When a tractor steers right, the left front tyre swings in under the hood's cut-away edge and throws mud at the coolers. A cover must close that opening. Positions are ahead of the front axle, above the ground, and to the left of the centre line.

- Hood side: inner face about 521 left. Its edge has corners at (620, 1895), (950, 1700), (1170, 1400) and (1225, 1158), rounded to radii of 700, 850, 800 and 15. The cover is fixed to its inside.
- Tyre: 1640 across, 716 wide; axle 820 high. It steers about an upright axis at 785 left, with its middle 240 further out. It turns in by 32°, while the axle may tilt 8°.
- Coolers: from 1100 ahead, 400 to each side; their fan's shroud starts at 965 and reaches 346 to each side. Under the cover, hitch plates reach 1112 high.
- Mud, stones, sun, -20 to 40 °C.
- Ten a year.

The tyre's path is round, so the cover is part of a shallow cone about a cross axis, 350 mm ahead of the front axle and 1000 mm up. The cone opens toward the wheel. With the tyre turned in and the axle tilted, about 70 mm stays free for mud.

A cone also suits the process. I form 4 mm ASA sheet over a raised tool. Every face leans away from the tool, so the part lifts straight off, and the tool itself can simply be turned. ASA stands sun and takes stones without denting. Ten a year would never pay for an injection mould.

At its outer rim the cone runs into a flat flange along the hood's edge from 815 mm ahead to its foot. It is about 40 mm wide, and 24 mm at the foot. Its outer 20 to 30 mm lies against the hood's inside for bonding. Behind that the top edge is free, and the gap above it stays open.

The outline is routed afterwards. Its lower edge ends at 1120 mm, 8 mm above the hitch plates, and the surface stays outside the coolers.

CAD program (build123d, mm):

```python
"""Left liner. x runs forward from the rear axle, 3000 behind the front one; y is to the left of the centre line, z up from the ground."""

import functools
import math
from build123d import *

SKIN = 4
ARCH, LINER = (3350, 1000), [(520, 280), (690, 425, 120), (878, 516.1, 25), (1000, 516.1)]
LINER_EDGE = [(3320, 1700, 15), (3530, 1705, 200), (3815, 1815, 15), (4075, 1597, 700), (4225, 1330, 700), (4250, 1120, 15), (3900, 1120, 15), (3790, 1390, 500), (3540, 1550, 400), (3320, 1560, 15)]
KEEP = Mode.INTERSECT


def flank(y):
    """An upright plane that faces right: (u, v) is (x, z)."""
    return Plane.XZ.offset(-y)


def facing(origin, normal, x_dir=None):
    return Plane(origin, x_dir, normal) if x_dir else Plane(origin, z_dir=normal)


def path_edges(corners, closed):
    """Lines through corners, with tangent arcs where a corner has a radius."""
    points, runs = [Vector(*c[:2]) for c in corners], []
    for k, (corner, p) in enumerate(zip(corners, points)):
        if len(corner) > 2 and corner[2]:
            a, b = (points[k - 1] - p).normalized(), (points[(k + 1) % len(points)] - p).normalized()
            half, r = math.radians(a.get_angle(b)) / 2, corner[2]
            runs.append((p + a * r / math.tan(half), p + (a + b).normalized() * (r / math.sin(half) - r), p + b * r / math.tan(half)))
        else:
            runs.append((p,))
    edges = []
    for k, run in enumerate(runs):
        if len(run) == 3:
            edges.append(Edge.make_three_point_arc(*run))
        following = (k + 1) % len(runs)
        straight = runs[following][0] - run[-1]
        if (closed or following) and straight.length > 1e-6:
            assert straight.dot(points[following] - points[k]) > 0, f"radii overlap after {corners[k]}"
            edges.append(Edge.make_line(run[-1], runs[following][0]))
    return edges


def outline(corners, plane=Plane.XY):
    """The face inside an outline, on a plane."""
    turning = sum(a[0] * b[1] - a[1] * b[0] for a, b in zip(corners, corners[1:] + corners[:1]))
    return plane * Face(Wire(path_edges(corners if turning > 0 else corners[::-1], True)))


def shifted(corners, gap):
    """The open path that runs at a gap to the right of another."""
    points, out = [Vector(*c[:2]) for c in corners], []
    ways = [(b - a).normalized() for a, b in zip(points, points[1:])]
    for corner, p, a, b in zip(corners, points, ways[:1] + ways, ways + ways[-1:]):
        q = p + Vector(a.Y + b.Y, -a.X - b.X) * gap / (1 + a.dot(b))
        out.append((q.X, q.Y, corner[2] + gap * math.copysign(1, a.cross(b).Z)) if len(corner) > 2 else (q.X, q.Y))
    return out


def strip(corners, thickness):
    """The section of a sheet that lies to the right of a path."""
    return corners + shifted(corners, thickness)[::-1]


def prism(corners, plane, amount, mode=Mode.ADD, **options):
    extrude(outline(corners, plane), amount, mode=mode, **options)


def turned(profile, plane=Plane.XY, mode=Mode.ADD):
    """Revolves a profile about the plane's normal."""
    revolve(plane * outline(profile, Plane.XZ), Axis(plane.origin, plane.z_dir), mode=mode)


def arch_plane():
    return facing((ARCH[0], 0, ARCH[1]), (0, -1, 0), (1, 0, 0))


@functools.cache
def make_right_liner():
    with BuildPart() as liner:
        turned(strip(LINER[::-1], SKIN), arch_plane())
        prism(LINER_EDGE, flank(-200), 400, KEEP)
    return liner.part


shape = make_right_liner()
way = 1

result = shape if way < 0 else mirror(shape, Plane.XZ)
```
